This is the bearing housing of a robot's suspension arm. The arm is an 8 mm steel plate with a 22.4 mm hole, and the boss is welded into it.

Datum: the pivot's axis, at the middle of the hanger that holds it. The hanger's cheeks are 54 mm apart inside. The arm's inner face lies 3 mm outboard of the middle. Two bought flanged bushes press in from the ends: 12 bore, 14 outside, flanges 1 mm thick. They run on a 12 mm screw, and the arm should have about 1 mm of side play.

The wheel's load, up to 236 N, acts 55 mm outboard of the middle. The arm swings 5.7 degrees each way, indoors. Quantity: 600 a year, two to a robot.

54 mm less two flanges and 1 mm of play gives a length of 51. The full length is worth using. The bushes sit about 40 mm apart, so the wheel's load, taken alone, would put 236 N × 75 / 40 = 443 N on the outer one, or 3.4 MPa on 12 × 11 mm of bearing.

It is turned from S235 bar, which welds well to the arm. A spigot of 22 mm enters the plate's hole, and a collar of 26 mm stops against the inner face, 3 mm from the middle. That sets the arm's place across the hanger without a gauge.

The wall is 4 mm at the spigot and 6 mm at the collar. Welding would still distort a finished bore, so it is turned undersize and reamed to 14 mm afterwards. Chamfers of 0.5 mm at the ends start the bushes.

CAD program (build123d, mm):

```python
"""Pivot boss. Its collar lies against the arm's inner face."""

from build123d import *

WHEEL_X = 180
MOTOR_FACE = 44
HANGER_X = 125
BUSH_D = 14
BOSS_D = 22
COLLAR_D = 26
BOSS_L = 51
EDGE = 0.5
ARM_T = 8
ARM_X = WHEEL_X - MOTOR_FACE - ARM_T / 2
COLLAR_END = ARM_X - ARM_T / 2 - HANGER_X  # from the boss' middle


def rings(*steps):
    """A half section of stacked rings (inside radius, outside radius, from z, to z), to revolve about z."""
    with BuildSketch(Plane.XZ) as section:
        for inside, outside, low, high in steps:
            with Locations((inside, low)):
                Rectangle(outside - inside, high - low, align=(Align.MIN, Align.MIN))
    return section.sketch


bore, end = BUSH_D / 2, BOSS_L / 2
with BuildPart() as boss:
    revolve(rings((bore, COLLAR_D / 2, -end, COLLAR_END), (bore, BOSS_D / 2, COLLAR_END, end)), Axis.Z)
    ends = boss.edges().filter_by(GeomType.CIRCLE).group_by(Axis.Z)
    chamfer(ends[0] + ends[-1], EDGE)

result = boss.part
```
